The door of a small vacuum port hangs on one pin, which the user must be able to take out to remove the door. Datum: middle of the pin.

- Fixed block: 15 wide, bored Ø3.25.
- Door ears: one each side, 1.25 thick, bored Ø3.25, outer faces at ±9.1. A 0.25 washer lies between each ear and the block.
- The pin must not work out endwise in any position. Leave about 0.1 play at each ear.
- Motion: 135° by hand, many times a day, unlubricated, against 304 stainless.
- Worst load: 960 N across the pin, shared by the two ears, when the open door is forced.
- Room beyond each ear: 3 mm.
- Air side, −20 to 150 °C.
- 500 pins a year.

Bending settles the material. Each ear puts 480 N on the pin about 1 mm from the block: 480 × 0.98 / 3.14 mm³ = 150 MPa. Annealed 304 yields at about 205, which leaves little. Aged 17-4PH has ample margin and is harder than the 304 it turns in.

It is sold as ground 1/8 inch rod, Ø3.175, which runs in the Ø3.25 holes with 0.075 play. The rod is sawn to length and turned only at the ends, so the ground diameter stays as bought.

A headed pin would need thicker stock. Instead, each end has a groove Ø2.3 and 0.65 wide for a standard 0.6 E-clip. The clips sit 0.1 clear of the ears, and pulling either one frees the pin. A 1 mm land beyond each groove backs the clip, giving 21.6 overall. The ends are chamfered 0.15 to enter the holes.

The model, in FreeCAD:

```python
"""Hinge pin."""

import FreeCAD as App
import Part
from FreeCAD import Vector

BLOCK_W = 15
PIN_D = 3.175
PIN_CHAMFER = 0.15
PIN_LAND = 1
SHIM_T = 0.25
SIDE_PLAY = 0.1
PIN_GROOVE = 2.3
PIN_CLIP_T = 0.6
CLIP_PLAY = 0.05
EAR_T = 1.25
FORK_W = BLOCK_W + 2 * (SHIM_T + SIDE_PLAY)
ARM_W = FORK_W + 2 * EAR_T
CLIP_Y = ARM_W / 2 + SIDE_PLAY
PIN_L = 2 * (CLIP_Y + PIN_CLIP_T + PIN_LAND)

groove_w = PIN_CLIP_T + CLIP_PLAY
groove_z = CLIP_Y + PIN_CLIP_T - groove_w / 2

pin = Part.makeCylinder(PIN_D / 2, PIN_L, Vector(0, 0, -PIN_L / 2))
pin = pin.makeChamfer(PIN_CHAMFER, [e for e in pin.Edges if isinstance(e.Curve, Part.Circle)])
for z in (groove_z, -groove_z):
    base = Vector(0, 0, z - groove_w / 2)
    groove = Part.makeCylinder(PIN_D, groove_w, base)
    groove = groove.cut(Part.makeCylinder(PIN_GROOVE / 2, groove_w, base))
    pin = pin.cut(groove)

result = pin
Part.show(result)
```
